Wanted: the gear on a small 6 V motor that drives a walking toy.

Distances are from the motor's mounting face.
- Shaft: 2 mm in diameter, 10 mm long, knurled to 2.08 mm from 2.5 to 9.5 mm. The motor's boss ends at 2 mm.
- Mating wheel: acetal, module 0.6, 36 teeth, 20 degrees, profile shift -0.3, lying from 2.1 to 5.1 mm, with up to 0.2 mm of end play each way. Its axis is 13.9 mm from the motor's.
- Reduction: 3.6:1.
- Speed: 7,900 rpm loaded, 9,500 rpm idle, both directions, greased.
- Torque: a clutch behind the wheel limits it to about 6 N mm.
- It must never turn on the shaft, and it has to go on in one quick step.
- Low noise matters indoors.
- 200,000 a year.

The ratio fixes ten teeth. At that count they would be deeply undercut, so I shift the profile by +0.3, which thickens their roots and suits the wheel's -0.3.

Brass would also work, but acetal is quieter against an acetal wheel and cheap to mould at this volume. The load allows it: 6 N mm at a pitch radius of 3 mm is 2 N on a tooth.

The bore is 1.98 mm, so the 2.08 mm knurl bites in and carries the torque. About 1.4 mm of wall is left between bore and tooth roots to hold the press fit. A 0.3 mm chamfer at one end guides the shaft in, and the gear is pressed on to a set depth in one stroke.

It is 3.6 mm long against the wheel's 3 mm. Set from 2.1 to 5.7 mm, it clears the motor's boss and covers the wheel's full width when that drifts outward.

The model, in CadQuery:

```python
"""Walk pinion. Z = 0 is its chamfered end, which faces the motor and lies 2.1 mm from the mounting face."""

import math
import cadquery as cq

SHAFT_D = 2
LEAD_IN = 0.3  # at the mouth of a bore
KNURL_PRESS = 0.02
WALK_M = 0.6
WALK_MOTOR_TEETH = 10
SHIFT = 0.3
THINNING = 0.05
PINION_L = 3.6


def toothing(module, count, shift):
    """An involute gear's outline, 20 degrees, with a tooth on +x."""
    pitch, angle = module * count / 2, math.radians(20)
    base, tip, root = pitch * math.cos(angle), pitch + module * (shift + 1), pitch + module * (shift - 1.25)
    middle = (base + tip) / 2

    def involute(a):
        return math.tan(a) - a

    def half(r):
        return (math.pi / 2 + 2 * shift * math.tan(angle)) / count - THINNING / (2 * pitch) + involute(angle) - involute(math.acos(min(base / r, 1)))

    def at(r, side, tooth):
        a = 2 * math.pi * tooth / count + side * half(r)
        return r * math.cos(a), r * math.sin(a)

    outline = cq.Workplane("XY").moveTo(*at(root, -1, 0))
    for k in range(count):
        if k:
            outline = outline.lineTo(*at(root, -1, k))
        outline = (
            outline.lineTo(*at(base, -1, k))
            .threePointArc(at(middle, -1, k), at(tip, -1, k))
            .lineTo(*at(tip, 1, k))
            .threePointArc(at(middle, 1, k), at(base, 1, k))
            .lineTo(*at(root, 1, k))
        )
    return outline.close()


module = WALK_M
count = WALK_MOTOR_TEETH

pinion = (
    toothing(module, count, SHIFT)
    .extrude(PINION_L)
    .faces(">Z")
    .workplane(origin=(0, 0, PINION_L))
    .hole(SHAFT_D - KNURL_PRESS)
)
pinion = (
    pinion.faces("<Z")
    .edges(cq.selectors.BoxSelector((-1.5, -1.5, -0.1), (1.5, 1.5, 0.1), boundingbox=True))
    .chamfer(LEAD_IN)
)

result = pinion
```
